A motor drive board in a robot joint sheds its heat into an aluminium plate beneath it; this part fills the gap. Radii are from the joint's axis, angles from the side port.

- Plate and board: Ø124, with a flat 54.5 mm from the axis at 0°. The plate has a Ø59 hole.
- Three spacers with Ø6.5 collars hold the gap at 1 mm, at radius 57 and 90°, 205° and 322°.
- A Ø13 solenoid passes at radius 55.5, 120°.
- Keep clear of soldered legs, for which the plate has windows of the same size (radial × tangential): 7.5 × 15 at 44.6/36° and 49.6/268°; 5 × 15 at 38.4/347°; 5 × 7 at 37.2/67°, 49.6/236° and 47.1/153°.
- The board carries 48 V and 16 A in each phase. The pad must insulate, and follow solder bumps without bending the board.
- 10,000 a year.

The gap is fixed by spacers, so the pad has to be soft enough to let them seat. Plain silicone rubber is too stiff and conducts only 0.2 W/mK, so the sheet is a gap filler: gel-soft silicone full of ceramic powder, which insulates and conducts some ten times as well. At 1.25 mm thick it is squeezed by a fifth at the spacers, where the gap is 1 mm. Between them it bows the board up a little, by less than the 0.25 mm of squeeze, so it stays in touch with both faces. That still misses the need for an unbent board: the encoder readers near its middle run only 0.5 mm from their rings, and the bow can shift them by up to half of that. Even a gel-soft pad pushes hard enough to do so. The pad must give way to a two-part gap filler, laid as a paste clear of the windows and the solenoid, which sets in the 1 mm gap while a fixture holds the board flat, and then no longer pushes.

It is die cut in one stroke, all windows included. The outline follows the plate and board, to use the whole area. The cuts for the spacers are 7 mm wide and open to the edge; closed holes would leave a rim of only 1.5 mm, which tears when the pad is peeled off its liner. The solenoid's notch is 14.5 mm wide and also open. Windows keep the silicone off the sockets' legs, which would otherwise hold the board up.

The part in FreeCAD (millimetres):

```python
"""Large thermal pad."""

import math
import FreeCAD as App
import Part
from FreeCAD import Vector

PIN_ANGLE = 120
SOLENOID_D = 13
PAD_T = 1.25
POST_ANGLES = (90, 205, 322)

ring_d = 56
pin_r = 55.5
post_r = 57
board_r = 62
solenoid_r = min(pin_r, board_r - SOLENOID_D / 2)
board_flat = board_r - 7.5

SOCKETS = {"J1": (36, 0.72), "J3": (67, 0.6), "J2": (268, 0.8), "J4": (236, 0.8), "J5": (347, 0.62), "J6": (153, 0.76)}
POWER_PAIRS = {"J1": 3, "J2": 3}  # pins to each pole of the latching power sockets

Z = Vector(0, 0, 1)


def polar(shape, radius, angle):
    """Moves a shape out along X, then turns it about the joint's axis."""
    return shape.translated(Vector(radius, 0, 0)).rotated(Vector(0, 0, 0), Z, angle)


def slot(length, width):
    """A slot along X, with the length between the centres of its ends."""
    x, r = length / 2, width / 2
    a, b, c, d = Vector(-x, -r, 0), Vector(x, -r, 0), Vector(x, r, 0), Vector(-x, r, 0)
    wire = Part.Wire([
        Part.LineSegment(a, b).toShape(),
        Part.Arc(b, Vector(x + r, 0, 0), c).toShape(),
        Part.LineSegment(c, d).toShape(),
        Part.Arc(d, Vector(-x - r, 0, 0), a).toShape(),
    ])
    return Part.Face(wire).extrude(Vector(0, 0, PAD_T))


def rounded_box(length, width, radius):
    box = Part.makeBox(length, width, PAD_T, Vector(-length / 2, -width / 2, 0))
    upright = [e for e in box.Edges if e.BoundBox.ZLength > PAD_T / 2]
    return box.makeFillet(radius, upright)


def deck_outline(bore):
    """The outline that plate, pad and board share: a flat for the wires."""
    deck = Part.makeCylinder(board_r, PAD_T)
    deck = deck.cut(Part.makeBox(board_r, 2 * board_r, PAD_T, Vector(board_flat, -board_r, 0)))
    corners = [e for e in deck.Edges
               if e.BoundBox.ZLength > PAD_T / 2
               and math.hypot(e.CenterOfMass.x, e.CenterOfMass.y) > board_r - 0.01]
    deck = deck.makeFillet(1.5, corners)
    return deck.cut(Part.makeCylinder(bore / 2, PAD_T))


def socket_windows():
    """Room for the legs of the board's sockets."""
    windows = []
    for ref, (angle, share) in SOCKETS.items():
        pairs = POWER_PAIRS.get(ref)
        if pairs:
            window = rounded_box(7.5, 3 * pairs + 6, 1.5)
        else:
            overall = {"J5": 15}.get(ref, 7)
            window = slot(overall - 5, 5).rotated(Vector(0, 0, 0), Z, 90)
        windows.append(polar(window, share * board_r, angle))
    return windows


def solenoid_notch():
    return polar(slot(20, SOLENOID_D + 1.5), solenoid_r + 10, PIN_ANGLE)


post_notches = [polar(slot(10, 7), post_r + 5, angle) for angle in POST_ANGLES]

result = deck_outline(ring_d + 3).cut(socket_windows() + [solenoid_notch()] + post_notches)
Part.show(result)
```
